Players set the elevation of a ball launcher by turning an upright M6 × 1 screw, whose lower end presses on a lever. Design what they hold.

- The screw is a plain threaded rod 45 long, fixed for good in this part.
- It runs through a threaded nut, 8 across, set flush in a plate. The plate's top is the datum.
- At the highest elevation the rod's end must stand 33.9 below the datum. This part must then stop against the plate.
- The rod rises 26.9 from there to the lowest elevation, so it is turned often and far.
- The rod carries 45 N in use.
- Fingers need room above the plate even at the stop.
- Bare hands, sweat, dry rooms; 3,000 a year.

Twenty-seven turns call for a knob that spins easily between the fingers. Under 45 N the screw needs about 0.03 N m, which is 2 N at the rim of a 34 mm knob. The rim is 13 high, with 0.8 chamfers.

A neck below it, 8.4 long, does two jobs. At the highest elevation it lands on the plate as the stop, and it then still holds the rim 8.4 above the plate for the fingers. It is 9 across, wider than the 8 mm nut, so it meets the plate itself.

The rod enters 45 − 33.9 = 11.1, nearly two diameters, and is held with thread locker. The hole is blind, so the top stays closed and smooth.

It is turned and tapped from 6061 bar, which needs no mould, and clear anodised against sweat.

The model, in build123d:

```python
"""Tilt knob. Its origin is on the axis at the rim's underside, z up; at the stop the plate's top, the datum, lies at z = -KNOB_NECK_L.
SUPPORT_TOP, KNOB_Z and screw_tip are heights in the launcher, where the plate's top is at SUPPORT_TOP."""

import functools
import math
from build123d import *

TILT, TILT_RANGE = 3, (-20, 35)
PIVOT_X = 20
SUPPORT_T = 6
SUPPORT_TOP = 257
NUT_FLANGE = 1
KNOB_X = -8
KNOB_Z = 281
KNOB_D = 34
KNOB_H = 13
KNOB_NECK_D = 9
KNOB_THREAD = 12
KNOB_CHAMFER = 0.8


def outline(*corners):
    """A flat outline through (u, v) or (u, v, corner radius)."""
    if sum(a[0] * b[1] - b[0] * a[1] for a, b in zip(corners, corners[1:] + corners[:1])) < 0:
        corners = corners[::-1]
    face = Face(Wire.make_polygon([c[:2] for c in corners]))
    for c in corners:
        if len(c) > 2:
            face = face.fillet_2d(c[2], [min(face.vertices(), key=lambda v: math.dist((v.X, v.Y), c[:2]))])
    return face


def screw_tip(tilt):
    """Height of the tilt screw's end when the barrel stands at that angle; at the lowest, the lever rests on the nut."""
    return SUPPORT_TOP - SUPPORT_T - NUT_FLANGE - (PIVOT_X - KNOB_X) * math.radians(tilt - TILT_RANGE[0])


KNOB_DOWN = screw_tip(TILT) - screw_tip(TILT_RANGE[1])
KNOB_NECK_L = round(KNOB_Z - SUPPORT_TOP - KNOB_DOWN, 1)


@functools.cache
def make_tilt_knob():
    r, c = KNOB_D / 2, KNOB_CHAMFER
    with BuildPart() as knob:
        with BuildSketch(Plane.XZ):
            add(outline((3, -KNOB_NECK_L), (KNOB_NECK_D / 2, -KNOB_NECK_L), (KNOB_NECK_D / 2, 0), (r - c, 0), (r, c), (r, KNOB_H - c), (r - c, KNOB_H), (0, KNOB_H),
                        (0, KNOB_THREAD + 5.5 - KNOB_NECK_L), (2.5, KNOB_THREAD + 4 - KNOB_NECK_L), (2.5, KNOB_THREAD + 1.5 - KNOB_NECK_L), (3, KNOB_THREAD + 1.5 - KNOB_NECK_L)))
        revolve(axis=Axis.Z)
    return knob.part


result = make_tilt_knob()
```
